This is a robot's forearm, which holds the wrist between two cheeks. Datum: centre of the rear face, x forward, y across.

- Rear: a hub with a 56 mm spigot, through which the cables come, four M8 threads on 76 × 48 mm, and a 6 mm dowel 45 mm above centre. Drivers can only come from the front.
- Bend axis: along y at x = 282. Its reducer (74 mm body, 95 mm flange, twelve M3 on 84 mm) seats at y = −60. A bearing carrier, 94.5 mm across, with six M3 on 84 mm, seats at y = 60.
- The wrist is 99.4 mm wide. Its swing needs 88 mm behind the axis, and 94 mm at 42 mm above and below.
- Motor: 60 mm square, at x = 107, reaching from y = −80 to 48. Its 72 × 98 mm plate has screws on 48 × 84 mm.
- Top: three M12 fittings for air and signals, at x = 56 and y = −22, 0 and 22.
- Cheek at y = 80: two clips for the wrist motor's plugs, on M4 screws at x = 122, 41 mm above and below centre.

It carries up to 612 N m in bending and 195 N m in twist. Keep it light, and sealed to IP65. 300 a year.

Its weight loads every joint behind it, so I sand cast it in A356 on one core, parted on the horizontal mid-plane, and mill it from five sides.

It is 160 mm across, and the cheeks stand 104 mm apart, 2.3 mm clear of the wrist on each side. The throat lies 91 mm behind the bend axis and slopes back above and below, where the swing needs more. The box behind it has walls of about 7 mm, and of 10 mm at its sides.

Each side has a window for the drives, to be closed by a cover on nine M4 screws. At the motor the window narrows to 68 mm. The 60 mm motor passes, and its plate, 98 mm high, finds metal to rest on above and below.

The M8 bolts pass a 14 mm rear wall. Four 16 mm threaded holes in the throat line up with them, so bolt and driver go straight in, and plugs close the holes afterwards.

The model, in build123d:

```python
"""Fork. The program's origin lies 168 mm behind the centre of the rear face, so its x is the brief's x plus 168."""

import math
from collections import namedtuple
from functools import cache
from build123d import *

FOREARM = 450
DRAFT = 1.2
STOCK = 3
LEAD = 0.5
SLOPE = math.tan(math.radians(DRAFT))
PLAY = 0.03  # of a pilot in its H7 seat
PITCH = {3: 0.5, 4: 0.7, 5: 0.8, 6: 1, 8: 1.25, 10: 1.5, 12: 1.5, 16: 1.5, 32: 1.5}  # M12, M16 and M32 are the threads of plugs and glands
CLEAR = {3: 3.4, 4: 4.5, 5: 5.5, 6: 6.6, 8: 9, 10: 11}
DOWEL = 6
DOWEL_L = 16
THROAT_PLUG = 16
MARK_D, MARK_DEPTH = 4.2, 3  # the drilled marks that line up at an axis's zero
Wave = namedtuple("Wave", "name od flange pcd screw body depth face length bore shaft out out_pcd out_count out_screw stub stub_pcd stub_screw ratio grams proud")
BEND_GEAR = Wave("strain wave reducer, hollow unit 20, high-torque type with output pilot, 100 to 1, 52 N m, bore 21", 95, 8, 84, 3, 74, 25.5, 21, 53.5, 21, 26,
                 62, 46, 8, 4, 34, 27.5, 3, 100, (938, 276, 120), 3.5)
WAVE_SCREWS = 12
BEND_CENTRES = 175
FORK_BACK, FORK_HALF, FORK_GAP, CHEEK_H, BELLY_H, NOSE_R, TAPER_X = 168, 80, 52, 68, 62, 63, 360
THROAT, FORK_WALL, FORK_INSIDE = [(344, 62), (358, 33)], 7, 182
FORK_BOLTS, FORK_PILOT, FORK_DOWEL = (76, 48), 56, 45
CHEEK_SEAT, WINDOW_H, WINDOW_WAIST = 60, 45, 34
COVER_SCREWS = [(x, s * z) for x, z in ((176, 60), (264, 60), (358, 60), (455, 55)) for s in (1, -1)] + [(505, 0)]
BEND_MOTOR_X = FOREARM - BEND_CENTRES
BEND_PLATE = (72, 98)
BEND_SLOTS = (48, 84)
SERVICE_AT = [(224, -22), (224, 0), (224, 22)]  # air, signals, air on top of the fork
CLIP_AT = (290, 41)
FORK_MARK_Y = -57


def facing(turn):
    return lambda x=0, y=0, z=0: Pos(x, y, z) * turn


up = facing(Rot(0, 0, 0))
near, far = facing(Rot(90, 0, 0)), facing(Rot(-90, 0, 0))
ahead, back = facing(Rot(0, 90, 0) * Rot(0, 0, 90)), facing(Rot(0, -90, 0) * Rot(0, 0, -90))


def polar(r, angle):
    return r * math.cos(math.radians(angle)), r * math.sin(math.radians(angle))


def spread(place, points):
    return [place * Pos(*p) for p in points]


def circle(place, pcd, count, start=0):
    return spread(place, [polar(pcd / 2, start + 360 * k / count) for k in range(count)])


def corners(place, width, height):
    return spread(place, [(x * width / 2, y * height / 2) for x, y in ((1, 1), (-1, 1), (-1, -1), (1, -1))])


def raised(places, by):
    return [p * Pos(0, 0, by) for p in places]


CLIPS = [far(CLIP_AT[0], FORK_HALF, CLIP_AT[1]), far(CLIP_AT[0], FORK_HALF, -CLIP_AT[1]) * Rot(0, 0, 180)]


def outline(points):
    """A flat face; a third number rounds that corner."""
    with BuildSketch() as sketch:
        with BuildLine():
            Polyline(*[p[:2] for p in points], close=True)
        make_face()
        for x, y, r in (p for p in points if len(p) > 2):
            fillet(sketch.vertices().sort_by_distance((x, y, 0))[0], r)
    face = sketch.face()
    return face if face.normal_at().Z > 0 else -face


def rounded_box(x0, x1, y0, y1, r):
    return outline([(x0, y0, r), (x1, y0, r), (x1, y1, r), (x0, y1, r)])


def prism(face, place, height, taper=0.0, mode=Mode.ADD):
    extrude(place * face, amount=height, dir=Plane(place).z_dir, taper=taper, mode=mode)


def peg(places, d, height, mode=Mode.ADD):
    with Locations(*places):
        Cylinder(d / 2, height, align=(Align.CENTER, Align.CENTER, Align.MIN), mode=mode)


def bore(places, d, depth, above=0.0, lead=0.0):
    peg(raised(places, -depth), d, depth + above, Mode.SUBTRACT)
    if lead:
        with Locations(*raised(places, -lead)):
            Cone(d / 2, d / 2 + lead, lead, align=(Align.CENTER, Align.CENTER, Align.MIN), mode=Mode.SUBTRACT)


def tapped(places, d, depth, above=0.0, core=0.0):
    """A thread; its core hole runs three pitches further, or as deep as given."""
    bore(places, d, depth, above)
    bore(places, round(d - PITCH[d] + 0.01, 1), core or depth + 3 * PITCH[d])


def mark(place):
    bore([place], MARK_D, MARK_DEPTH, above=1.5)


def cheek_face(inset=0.0, rear=FORK_BACK):
    """The side of the fork and of its covers."""
    h, r = CHEEK_H - inset, NOSE_R - inset
    lean = math.degrees(math.atan2(CHEEK_H, FOREARM - TAPER_X) - math.asin(NOSE_R / math.hypot(CHEEK_H, FOREARM - TAPER_X)))
    x, y = polar(r, 90 - lean)
    knee = FOREARM + x - (h - y) / math.tan(math.radians(lean))
    with BuildSketch() as face:
        with BuildLine():
            FilletPolyline((FOREARM + x, y), (knee, h), (rear, h), radius=900 - inset)
            FilletPolyline((FOREARM + x, -y), (knee, -h), (rear, -h), radius=900 - inset)
            Line((rear, h), (rear, -h))
            ThreePointArc((FOREARM + x, y), (FOREARM + r, 0), (FOREARM + x, -y))
        make_face()
    face = face.face()
    return face if face.normal_at().Z > 0 else -face


def throat_face(rear, inset):
    (x0, z0), (x1, z1) = THROAT
    upper = [(x1 + 0.8 - inset, 0), (x1 - inset, z1 - inset / 3, 30), (x0 - inset / 2, z0 - inset, 3 + inset / 2), (rear, z0 - inset)]
    return outline([(x, -z, *r) for x, z, *r in upper[:0:-1]] + upper)


@cache
def fork_casting():
    """Parted on the plane z = 0: two cheeks, and the box between them."""
    rear, side = FORK_BACK - 4, FORK_HALF + 2
    with BuildPart() as fork:
        prism(throat_face(rear, 0), near(0, FORK_HALF - 5), 2 * FORK_HALF - 10)
        for s in (1, -1):
            with BuildPart():
                prism(cheek_face(0, rear), near(0, side + 2), 2 * side + 4)
                rise = (CHEEK_H + 1) * SLOPE
                waist = [(FORK_GAP, 0), (FORK_GAP + rise, CHEEK_H + 1), (side, CHEEK_H + 1), (side + rise, 0), (side, -CHEEK_H - 1), (FORK_GAP + rise, -CHEEK_H - 1)]
                prism(outline([(s * y, z) for y, z in waist]), ahead(rear), 400, mode=Mode.INTERSECT)
        for s in (1, -1):
            prism(outline([(rear, 0), (rear + 70 * SLOPE, s * 70), (rear - 5, s * 70), (rear - 5, 0)]), near(0, 100), 200, mode=Mode.SUBTRACT)
    return fork.part


def window_face():
    """The opening under each cover; it narrows to carry the bend motor's plate."""
    a, b = BEND_MOTOR_X - BEND_PLATE[0] / 2, BEND_MOTOR_X + BEND_PLATE[0] / 2
    upper = [(FOREARM + WINDOW_H, WINDOW_H, WINDOW_H - 0.5), (b + 16, WINDOW_H, 8), (b + 4, WINDOW_WAIST, 8), (a - 4, WINDOW_WAIST, 8), (a - 16, WINDOW_H, 8),
             (FORK_INSIDE + 2, WINDOW_H, 8)]
    return outline([(x, -z, r) for x, z, r in upper[::-1]] + upper)


@cache
def fork_room():
    inner = FORK_HALF - FORK_WALL - 3
    with BuildPart() as room:
        prism(throat_face(FORK_INSIDE + 2, FORK_WALL), near(0, inner), 2 * inner)
        prism(window_face(), near(0, -CHEEK_SEAT - 2), 24)
        prism(window_face(), near(0, CHEEK_SEAT + 26), 24)
        peg([near(FOREARM, CHEEK_SEAT + 3)], BEND_GEAR.body - 2 * STOCK, 2 * CHEEK_SEAT + 6)
        peg([back(FORK_INSIDE + 5)], FORK_PILOT - 2 * STOCK, 25)
    return room.part


BOLT_SEAT = (31, 34, 16)  # the bolts' seats are milled through the windows: in to this y, up to this z, by this cutter
THROAT_PLUG_X = THROAT[1][0] - 0.5

rear, gear = back(FORK_BACK), BEND_GEAR
with BuildPart() as fork:
    add(fork_casting())
    add(fork_room(), mode=Mode.SUBTRACT)
    split(bisect_by=Plane.YZ.offset(FORK_BACK), keep=Keep.TOP)
    bore([rear], FORK_PILOT, FORK_INSIDE + 2 - FORK_BACK, lead=LEAD)
    bore(corners(rear, *FORK_BOLTS), CLEAR[8], FORK_INSIDE + 2 - FORK_BACK)
    bore([rear * Pos(0, FORK_DOWEL)], DOWEL + 0.1, DOWEL_L / 2 + 2)
    for side, s, screws in ((near, -1, WAVE_SCREWS), (far, 1, WAVE_SCREWS // 2)):
        face, seat = side(0, s * FORK_HALF), side(FOREARM, s * CHEEK_SEAT)
        split(bisect_by=Plane(face), keep=Keep.BOTTOM)
        tapped(spread(face, COVER_SCREWS), 4, 9)
        bore([face * Pos(FOREARM, 0)], gear.od + PLAY, FORK_HALF - CHEEK_SEAT)
        bore([seat], gear.body, CHEEK_SEAT - FORK_GAP + 1, lead=LEAD)
        bore(circle(seat, gear.pcd, screws), gear.screw, CHEEK_SEAT - FORK_GAP + 1)
        y, z, cutter = BOLT_SEAT
        prism(rounded_box(FORK_INSIDE, FORK_INSIDE + cutter, -z - cutter / 2, z + cutter / 2, cutter / 2 - 0.01), side(0, s * y), FORK_HALF - y, mode=Mode.SUBTRACT)
    bore(corners(near(BEND_MOTOR_X, -FORK_HALF), *BEND_SLOTS), 5, FORK_WALL + 3)
    # the bolts ride in on the driver through these; they are plugged flush and painted over
    bore(corners(ahead(THROAT_PLUG_X), *FORK_BOLTS), THROAT_PLUG, FORK_WALL + 5, above=2)
    bore(CLIPS, 4, FORK_WALL + 3)
    mark(ahead(FOREARM + NOSE_R, FORK_MARK_Y))  # the bend's zero mark: at zero it stands between two small plates on the wrist
    service = spread(up(z=BELLY_H - 0.5), SERVICE_AT)
    bore(service, 18, 0, above=1)
    bore(service, 12, FORK_WALL)

result = fork.part
```
